We need a carrier for the control electronics of a driverless stacker, 150 a year. It spans between two upright ribs whose inner faces are 630 mm apart, and meets a steel bulkhead behind. Measure forward from the bulkhead and sideways from the centre, near side negative.

M5 screw pairs, spaced sideways:
- computer: 152 forward, at ±92
- safety controller: 140, at -302 and -188
- converter: 40, at -167 and -53
- router: 40, at 58 and 162
- sounder: 42, at -287 and -213

A circuit board needs four M3 points, at 90 and 160 forward, 185 and 285 sideways.

Everything weighs under 3 kg, but the truck gets knocked about. The battery's top is 40 mm below the mounting face and slides out forwards. Leads hang 213 mm in front of the bulkhead. The ribs end at 195.

The load is light, so the threads and the long free front edge decide the plate. I use 4.76 mm S235, laser cut and bent once. An M5 thread gets almost six pitches in that thickness. The units therefore screw straight down, with no nuts to hold in the narrow space over the battery.

The shelf is 630 mm wide and fills the gap between the ribs, so it can be welded to them and to the bulkhead. It reaches 210 mm forward, 3 mm short of the hanging leads.

Its front edge runs past the ribs and would be the springy part. A lip 32 mm deep, turned down along the full width, stiffens it. The lip ends 8 mm above the battery, which still slides out beneath. The bend's outside radius is 10.7 mm, about 6 inside, which suits this thickness.

The ten M5 and four M3 holes are cut in the flat blank and tapped.

The model, in CadQuery:

```python
"""Control shelf. Forward is -x, from the bulkhead's face at x = -139.76; y = 0 is the centre, and the mounting face is z = 0."""

import cadquery as cq

T5 = 4.76
RAIL_D = 127
STAGGER = 8
INNER_X = -RAIL_D / 2
OUTER_X = INNER_X - STAGGER
MAST_FRONT = OUTER_X - RAIL_D / 2
WALL_X = MAST_FRONT - T5
RIB_Y = 315
SHELF_X = -350
COMPUTER, SAFETY, CONVERTER, ROUTER, SOUNDER = (170, 100, 48), (100, 90, 70), (100, 55, 35), (90, 55, 30), (60, 60, 40)
EAR = 7
SHELF_UNITS = [(COMPUTER, -292, 0), (SAFETY, -280, -245), (CONVERTER, -180, -110), (ROUTER, -180, 110), (SOUNDER, -182, -250)]
PCB_X = -265
PCB_Y = 235
PCB_HOLES = (100, 70)


def ears(size, x, y):
    """The two screws of a boxed unit."""
    reach = size[0] / 2 + EAR
    return [(x, y - reach), (x, y + reach)]


shelf = (
    cq.Workplane("XZ")
    .polyline([
        (WALL_X, 0),
        (SHELF_X, 0),
        (SHELF_X, -32),
        (SHELF_X + T5, -32),
        (SHELF_X + T5, -T5),
        (WALL_X, -T5),
    ])
    .close()
    .extrude(RIB_Y, both=True)
)
shelf = shelf.edges("|Y").edges("<X and >Z").fillet(2.25 * T5)
shelf = shelf.edges("|Y").edges(cq.selectors.NearestToPointSelector((SHELF_X + T5, 0, -T5))).fillet(1.25 * T5)

unit_holes = (
    cq.Workplane("XY")
    .pushPoints([p for unit in SHELF_UNITS for p in ears(*unit)])
    .circle(5 / 2)
    .extrude(-T5)
)
pcb_holes = (
    cq.Workplane("XY")
    .center(PCB_X, PCB_Y)
    .rarray(PCB_HOLES[1], PCB_HOLES[0], 2, 2)
    .circle(3 / 2)
    .extrude(-T5)
)

result = shelf.cut(unit_holes).cut(pcb_holes)
```
